Rain that falls on a drone's arm catch must run out over the open outer end of the metal block below it, and must not creep sideways into the body. A fixed plastic hood stands over the block's flat top with a gap of 1.4 mm; measured inward from the block's outer edge, the hood's 2 mm walls enclose a channel 18.6 mm wide for 22 mm, then 9.6 mm wide up to 37.5 mm, closed at that inner end. This seal fills the gap under those walls, with a neighbouring plate's edge only 0.5 mm outside them, and 900 are needed a year for outdoor use.

The seal has to close a 1.4 mm gap between a printed hood and a machined block without pushing the hood up. Soft closed-cell foam does that where a solid rubber strip would resist; open-cell foam would soak the water through.

It is 2 mm thick, so the hood squeezes it by 0.6 mm, or 30 %. That leaves some reserve for scatter in the hood's height.

The plan follows the hood's walls exactly: a stepped U, 2 mm wide all round. Anything much wider would foul the plate beside it or reach into the catch's space. The outer end stays open, because that is where the water leaves.

A flat outline of constant thickness is cut from sheet with a simple die. Self-adhesive backing holds the narrow strip on the block while the hood is lowered over it.

The part in CadQuery (millimetres):

```python
"""Hood gasket. Self-adhesive, on the metal block's flat top at z = 0. x counts outward from the arm's hinge pin: the block's outer edge is at x = -12, and inward is -x. Rain that falls on the catch leaves at the open outer end."""

import cadquery as cq

BLOCK_TO = -12
SEAT_FROM = -34
CATCH_W = 15.6
CATCH_TAIL_W = 8
HOOD = [(SEAT_FROM, CATCH_W + 3), (-49.5, CATCH_TAIL_W + 1.6)]  # the canopy's hood, open above a catch and closed over its tail: inner end and width
HOOD_WALL = 2
HOOD_GASKET_T = 2


def hood(wall):
    """The hood's stepped plan, grown by wall on all sides but the outer end."""
    (seat, seat_w), (tail, tail_w) = HOOD
    seat, tail = seat - wall, tail - wall
    seat_y, tail_y = seat_w / 2 + wall, tail_w / 2 + wall
    return (
        cq.Workplane("XY")
        .polyline([
            (BLOCK_TO, -seat_y),
            (BLOCK_TO, seat_y),
            (seat, seat_y),
            (seat, tail_y),
            (tail, tail_y),
            (tail, -tail_y),
            (seat, -tail_y),
            (seat, -seat_y),
        ])
        .close()
        .extrude(HOOD_GASKET_T)
    )


gasket = hood(HOOD_WALL).cut(hood(0))

result = gasket
```
